Please design the cap that clamps a plane's blade pack to its bed and comes off by hand. Measure up the bed from the sole line, and heights square off the bed.

It hooks under a fixed 7 mm screw at 56 mm, whose head is a 90 degree cone, 10.5 mm across at height 17.75. Its nose must press nearly the full width of the blade pack at 9.5 mm, height 7.64. Shavings hit the nose and must slide over it. Behind, the pack is flat at height 4.0.

A cam lever 9 mm wide turns on a 3 mm spring pin, 24 long, at 101.7 mm, height 13.5. Under the cap a spring strip, 9.2 mm wide and 0.61 thick, is fixed by a 2 mm rivet at 66.5 mm, its top at height 11; it runs back below the cam.

Shut, the cam pushes up with about 400 N. With the cam open, the cap must slide up and lift off over the screw. Side walls stand 47.4 mm apart. Hands are sweaty. 30,000 a year.

The cap is a beam: 400 N up at the cam, 400 N at the nose, 800 N down at the screw. The moment there is 400 × 46.5 = 18.6 N·m. With a 7 mm section, about 33 mm wide beside the keyhole, that gives 69 MPa, and about 115 for a moment as the cam passes its high point. Grey iron carries this, so I sand cast it, which is cheap for a shape that tapers from 44 mm to about 26 and changes height. Chrome over polish resists sweat.

The keyhole has an 11.5 mm eye for the head and a 7.4 mm slot for the shank, 11 mm further up. A 9 mm countersink at the slot seats the cone, so the loaded cap centres itself and can't slide. It is only 0.8 mm deep, so little slack frees it.

The nose is milled and ground to a 1 mm lip with a 30 degree slope above, for the shavings. At the other end a 9.6 mm fork holds the cam, with over 8 mm of iron on each side for the pin. A groove of the same width seats the spring.

CAD program (CadQuery, mm):

```python
"""Lever cap."""

from math import cos, radians, sin
import cadquery as cq

DRAFT = 2
WIDTH = 56
CAP_SCREW_AT = 56
PIN_D = 3
BLADE_T = 2.1
BLADE_TOP = 181
EDGE = -BLADE_T  # the edge is level with the sole
CHIP_T = 1.9
SET_BACK = 1
ARCH_R = 16
ARCH_FALL = 30
ARCH_LIP = 3
CHIP_FACE = BLADE_T + CHIP_T
ARCH_H = ARCH_R * (1 - cos(radians(ARCH_FALL))) + ARCH_LIP * sin(radians(ARCH_FALL))
CREST = EDGE + SET_BACK + ARCH_LIP * cos(radians(ARCH_FALL)) + ARCH_R * sin(radians(ARCH_FALL))
CAP_PLAN = [(CREST, 22, 2), (43, 22), (107, 12.8, 1)]
CAP_UNDER, CAP_FACE, CAP_NOSE = 10, 17, CHIP_FACE + ARCH_H
CAP_LIP, CAP_LAND, CAP_BROW, CAP_BEVEL = 1, 19, 28, 30  # the nose is ground to a lip that closes on the crest of the chipbreaker
KEY_W, KEY_EYE_D, KEY_THROW, KEY_SINK_D = 7.4, 11.5, 11, 9
KEY_END = CAP_SCREW_AT + KEY_W / 2
CAM_AT = 101.7
CAM_Z = 13.5
FORK_W = 9.6
FORK_ROOT = 7.5
FORK_R = 2.5
LEAF_RIVET_AT = 66.5
LEAF_SEAT = 11
LEAF_HOLE_D = 2.1


def outline(corners):
    """Straight lines through the corners, rounded where a corner has a radius."""
    points = [c[:2] for c in corners]
    sketch = cq.Sketch().polygon(points + points[:1])
    for x, y, *r in corners:
        if r:
            sketch = sketch.vertices(cq.selectors.NearestToPointSelector((x, y, 0))).fillet(r[0]).reset()
    return sketch


def both_sides(half):
    """The corners of a shape that is symmetric about x, from those of its upper half."""
    return [(x, -y, *r) for x, y, *r in half] + half[::-1]


def span(start, end, width, radius):
    return both_sides([(start, width / 2, radius), (end, width / 2, radius)])


def cap_casting():
    """The lever cap before it is cut, in the bed's coordinates."""
    nose, end = CAP_PLAN[0][0], CAP_PLAN[-1][0]
    plan = (
        cq.Workplane("XY", origin=(0, 0, CAP_UNDER))
        .placeSketch(outline(both_sides(CAP_PLAN)))
        .extrude(CAP_UNDER, taper=DRAFT)
        .mirror("XY", (0, 0, CAP_UNDER), union=True)
    )
    profile = (
        cq.Workplane("XZ", origin=(0, WIDTH, 0))
        .placeSketch(outline([(nose - 1, CAP_NOSE), (CAP_LAND, CAP_NOSE), (CAP_LAND + 5, CAP_UNDER, 8), (end + 1, CAP_UNDER),
                              (end + 1, CAP_FACE + 0.4), (CAM_AT - 4, CAP_FACE + 1.4, 25), (CAM_AT - 22, CAP_FACE, 60),
                              (CAP_BROW, CAP_FACE, 50), (nose - 1, CAP_UNDER + 0.6)]))
        .extrude(2 * WIDTH)
    )
    return plan.intersect(profile)


bevel = (
    cq.Workplane("XZ", origin=(CREST, WIDTH, CAP_NOSE + CAP_LIP))
    .transformed(rotate=(0, 0, CAP_BEVEL))
    .rect(2 * CAP_BROW, CAP_FACE, centered=(True, False))
    .extrude(2 * WIDTH)
)
key_eye = cq.Workplane("XY").center(CAP_SCREW_AT - KEY_THROW, 0).circle(KEY_EYE_D / 2).extrude(2 * CAP_FACE)
key_slot = (
    cq.Workplane("XY")
    .placeSketch(outline(span(CAP_SCREW_AT - KEY_THROW - KEY_W / 2, KEY_END, KEY_W, KEY_W / 2 - 0.01)))
    .extrude(2 * CAP_FACE)
)
fork = (
    cq.Workplane("XY")
    .placeSketch(outline(span(CAM_AT - FORK_ROOT, BLADE_TOP, FORK_W, FORK_R)))
    .extrude(2 * CAP_FACE)
)
leaf_seat = (
    cq.Workplane("XY")
    .center((LEAF_RIVET_AT + CAM_AT) / 2, 0)
    .slot2D(CAM_AT - LEAF_RIVET_AT + FORK_W, FORK_W)
    .extrude(LEAF_SEAT)
)
pin = cq.Workplane("XZ", origin=(CAM_AT, WIDTH / 2, CAM_Z)).circle(PIN_D / 2).extrude(WIDTH)

result = (
    cap_casting()
    .cut(bevel)
    .cut(key_eye.union(key_slot))
    .cut(fork)
    .cut(leaf_seat)
    .copyWorkplane(cq.Workplane("XY", origin=(0, 0, CAP_FACE)))
    .pushPoints([(CAP_SCREW_AT, 0)])
    .cskHole(KEY_W, KEY_SINK_D, 90)
    .pushPoints([(LEAF_RIVET_AT, 0)])
    .hole(LEAF_HOLE_D)
    .cut(pin)
)
```
